A worm drive turns the table of an optical scanner. If somebody pushes the table, this wheel has to slip on its carrier before any tooth is harmed.

- Worm: steel, single start, right hand, module 1, pitch diameter 20 mm, lead angle 2.86°. Its axis lies 90 mm from the wheel's.
- Carrier: a spigot of 119.96 mm diameter, 7.5 mm long, under a flat flange of 140 mm diameter.
- From below, a flat ring of 140 mm outside and 88 mm inside diameter presses the wheel against that flange with 616 N.
- Drive torque 10 N m at most; slip at about 12 N m.
- The table turns at up to 25°/s, greased, with plaster dust nearby.
- The wheel's height against the worm isn't adjusted.
- 60 a year.

Centres of 90 mm and a 20 mm worm leave a pitch diameter of 160 mm, so 160 teeth at module 1.

Phosphor bronze runs well on a steel worm and also slips on the carrier without seizing. The blank is turned from cast tube, so the 120 mm bore isn't cut from solid, and then hobbed.

The wheel is 8 mm wide, 0.5 mm more than the spigot is long, so the ring presses on the wheel and never on the spigot. Both faces are plain between 121 and 140 mm diameter, where the friction acts.

The teeth lean at the worm's lead angle and are cut straight through, without a throat. Contact is smaller, but height needs no setting. At slip a tooth sees 12 / 0.08 = 150 N. The worm touches it only near mid-width. From the tip the load spreads at about 45° to both sides, so 2 × 2.25 = 4.5 mm of the 2.3 mm root carries it, and bends with 150 × 2.25 × 6 / (4.5 × 2.3²) ≈ 85 MPa. Cast phosphor bronze yields at about 130 MPa or more, so the wheel slips before a tooth bends for good.

CAD program (FreeCAD, mm):

```python
"""Table wheel."""

import FreeCAD as App
import Part
from FreeCAD import Vector
from math import acos, atan, cos, degrees, pi, radians, sin, tan

LEAD_IN = 0.5


def sind(angle):
    return sin(radians(angle))


def cosd(angle):
    return cos(radians(angle))


def tand(angle):
    return tan(radians(angle))


def polar(radius, angle):
    return radius * cosd(angle), radius * sind(angle)


PRESSURE_ANGLE, BACKLASH, WHEEL_W = 20, 0.05, 8
CLUTCH_SPIGOT = 120
C = LEAD_IN


def toothed_rim(module, teeth, worm_d):
    """A full disc with involute teeth that lean at the worm's lead angle. One tooth points along x in the middle plane."""
    # The wheels are hobbed straight through, with no throat, and run in with their worms until the flanks bear
    pitch_r = module * teeth / 2
    base_r = pitch_r * cosd(PRESSURE_ANGLE)
    lead_angle = degrees(atan(module / worm_d))

    def involute(r):
        return tan(acos(base_r / r)) - acos(base_r / r)

    radii = (pitch_r - 1.25 * module, pitch_r + module)  # flanks this short are straight within 0.03
    flank = [(r, degrees((pi * module / 2 - BACKLASH) / (2 * pitch_r) + involute(pitch_r) - involute(r))) for r in radii]
    tooth = [(r, -a) for r, a in flank] + flank[::-1]
    twist = degrees(WHEEL_W / 2 * tand(lead_angle) / pitch_r)
    ends = []
    for s in (-1, 1):
        points = [Vector(*polar(r, a + 360 * k / teeth + s * twist), s * WHEEL_W / 2) for k in range(teeth) for r, a in tooth]
        ends.append(Part.makePolygon(points, True))
    return Part.makeLoft(ends, True, True)


def chamfered_bore(radius):
    """Cutter for the bore and its chamfers, 1 mm longer than the wheel at each end."""
    h = WHEEL_W / 2
    section = [
        (0, -h - 1),
        (radius + C + 1, -h - 1),
        (radius, -h + C),
        (radius, h - C),
        (radius + C + 1, h + 1),
        (0, h + 1),
    ]
    profile = Part.Face(Part.makePolygon([Vector(r, 0, z) for r, z in section], True))
    return profile.revolve(Vector(0, 0, 0), Vector(0, 0, 1), 360)


def make_table_wheel():
    """Gripped between its carrier and the sprung clutch ring. It slips before its teeth suffer: 80 N at 150 mm from the axis turns the stopped table."""
    wheel = toothed_rim(module=1, teeth=160, worm_d=20)
    return wheel.cut(chamfered_bore(CLUTCH_SPIGOT / 2))


result = make_table_wheel()
Part.show(result)
```
